Double-acting piston of a compact air gripper. Heights start at its front face, which lands on the bore's floor.

- Bore 52 H7; floor to rear cover 20.5 mm; stroke 12 mm, with both ends as stops.
- A gland boss, 21 mm across, stands 2.5 mm above the floor.
- A steel stem, 13.98 mm across, enters from the front and ends at height 7. It has an M5 thread and, at radius 5, a 1.5 mm pin standing 1.2 mm proud.
- The stem must not touch its gland, which clears it by 0.15 mm a side. Uneven gripping pushes the piston sideways.
- The cover has a well 22 mm across and 3.2 mm deep.
- Magnetic switches outside the bore, at radius 33.1 and angles 290° and 10°, must sense the piston. The stem may go in at any of three angles, 120° apart, with its pin at 90°, 210° or 330°.
- Up to 8 bar on either side, 5 to 80 °C. 500 a year.

A stroke of 12 mm in 20.5 mm leaves 8.5 mm for the rim, and guide ring, seal and magnets have to fit in that. I turn the piston from 7075-T6 and anodise it; being non-magnetic, it lets the magnets' field through.

The rim is 51.6 mm across. An acetal ring of 51.96 mm in the front groove touches the bore first and takes the side load. Behind it, a 2.5 mm O-ring sits in 2.15 mm of radial room, about 14% squeeze.

A hollow 22 mm across and 2.8 mm deep clears the gland boss by 0.3 mm. Above it, a 14 H7 pilot with its own O-ring centres the stem. A countersunk M5 bolt holds it, through a hub that stands 2.8 mm into the cover's well.

Six 8 by 4 mm magnets at radius 18.9 repeat the two switch angles every 120°, so a pair always faces the switches. A front recess, 46 mm across and 0.8 mm deep, lets air under a landed piston.

The part in build123d (millimetres):

```python
"""Piston."""

from math import cos, radians, sin, tan
from build123d import *

JAW_ANGLES = (90, 210, 330)
THIRDS = (0, 120, 240)
EDGE = 0.3  # broken edges and small lead-ins
SUNK = 0.1  # magnets and the piston bolt lie so far under their face
HOUSING_H = 42
SWITCH_ANGLES = (290, 10)
BORE_D, BORE_FLOOR = 52, 21.5
ROD_D = 14
STROKE = 12
GLAND_D = 21
GLAND_TOP = 24
RECESS_D, RECESS = 46, 0.8  # in the cover and under the piston: lets the air behind a piston that lies on its stop
PISTON_D, PISTON_LAND = BORE_D - 0.4, 0.8
PISTON_RIM = HOUSING_H - BORE_FLOOR - STROKE  # it lands on the floor and on the cover
PISTON_H, PISTON_HUB_D = 11.3, 15
GUIDE_GROOVE_D = 48.9
GUIDE_GROOVE_W = 2.6
PISTON_GROOVE_D = 47.7
PISTON_GROOVE_W = 3.2
PISTON_SEAL_Z = 2 * PISTON_LAND + GUIDE_GROOVE_W + PISTON_GROOVE_W / 2
HOLLOW_D, HOLLOW = GLAND_D + 1, GLAND_TOP - BORE_FLOOR + 0.3  # room for the gland
PILOT_FLOOR = 7
STEM_GROOVE_D = 15.6
STEM_GROOVE_W = 1.5
STEM_SEAL_Z = 4.5
BOLT_HEAD = 11.2
BOLT_CLEAR = 5.5
PIN_R = 5
PIN_PROUD = 1.2
PIN_HOLE_D, PIN_END_ROOM = 1.8, 0.4
MAGNET_D, MAGNET_H, MAGNET_R, MAGNET_GLUE = 8, 4, 18.9, 0.1  # about 7 mT at the switches
MAGNET_ANGLES = [angle + third for third in THIRDS for angle in SWITCH_ANGLES]  # a pair faces the switches whichever way the stem goes in
POINT = 140  # carbide drills


def polar(radius, angle, across=0):
    """The point at that radius and angle, moved across to the left."""
    c, s = cos(radians(angle)), sin(radians(angle))
    return radius * c - across * s, radius * s + across * c


def ring_of(radius, angles):
    return [polar(radius, angle) for angle in angles]


def drilled(d, depth, thread=0, thread_depth=0, mouth=0, pointed=True):
    """The room of a hole that runs down from z = 0, with its thread, countersunk mouth and drill point."""
    top = thread or d
    side = [(mouth / 2, 0), (top / 2, (top - mouth) / 2)] if mouth else [(top / 2, 0)]
    if thread:
        side += [(thread / 2, -thread_depth), (d / 2, -thread_depth)]
    tip = d / 2 / tan(radians(POINT / 2)) if pointed else 0
    with BuildPart() as hole:
        with BuildSketch(Plane.XZ):
            Polygon((0, 0), (0, -depth - tip), (d / 2, -depth), *reversed(side), align=None)
        revolve(axis=Axis.Z)
    return hole.part


def from_below(points, z):
    return [Location((x, y, z), (180, 0, 0)) for x, y in points]


rim, hub, pilot = PISTON_D / 2, PISTON_HUB_D / 2, ROD_D / 2
with BuildPart() as piston:
    with BuildSketch(Plane.XZ):
        Polygon((RECESS_D / 2, 0), (rim - EDGE, 0), (rim, EDGE), (rim, PISTON_RIM - EDGE), (rim - EDGE, PISTON_RIM),
                (hub + PISTON_H - PISTON_RIM, PISTON_RIM), (hub, PISTON_H), (0, PISTON_H), (0, PILOT_FLOOR),
                (pilot, PILOT_FLOOR), (pilot, HOLLOW + EDGE), (pilot + EDGE, HOLLOW), (HOLLOW_D / 2, HOLLOW),
                (HOLLOW_D / 2, RECESS), (RECESS_D / 2, RECESS), align=None)

        # Grooves for the guide ring, the piston seal and the stem seal
        for d, width, z in ((GUIDE_GROOVE_D, GUIDE_GROOVE_W, PISTON_LAND + GUIDE_GROOVE_W / 2), (PISTON_GROOVE_D, PISTON_GROOVE_W, PISTON_SEAL_Z)):
            with Locations((d / 2, z)):
                Rectangle(rim, width, align=(Align.MIN, Align.CENTER), mode=Mode.SUBTRACT)
        with Locations((0, STEM_SEAL_Z)):
            Rectangle(STEM_GROOVE_D, STEM_GROOVE_W, mode=Mode.SUBTRACT)
    revolve(axis=Axis.Z)
    with Locations((0, 0, PISTON_H)):
        CounterSinkHole(BOLT_CLEAR / 2, BOLT_HEAD / 2 + SUNK, counter_sink_angle=90)
    with Locations(from_below([polar(PIN_R, JAW_ANGLES[0])], PILOT_FLOOR)):
        add(drilled(PIN_HOLE_D, PIN_PROUD + PIN_END_ROOM), mode=Mode.SUBTRACT)
    with Locations((0, 0, PISTON_RIM)):
        with Locations(ring_of(MAGNET_R, MAGNET_ANGLES)):
            seat = MAGNET_D + MAGNET_GLUE
            add(drilled(seat, MAGNET_H + SUNK, mouth=seat + 2 * EDGE, pointed=False), mode=Mode.SUBTRACT)

result = piston.part
```
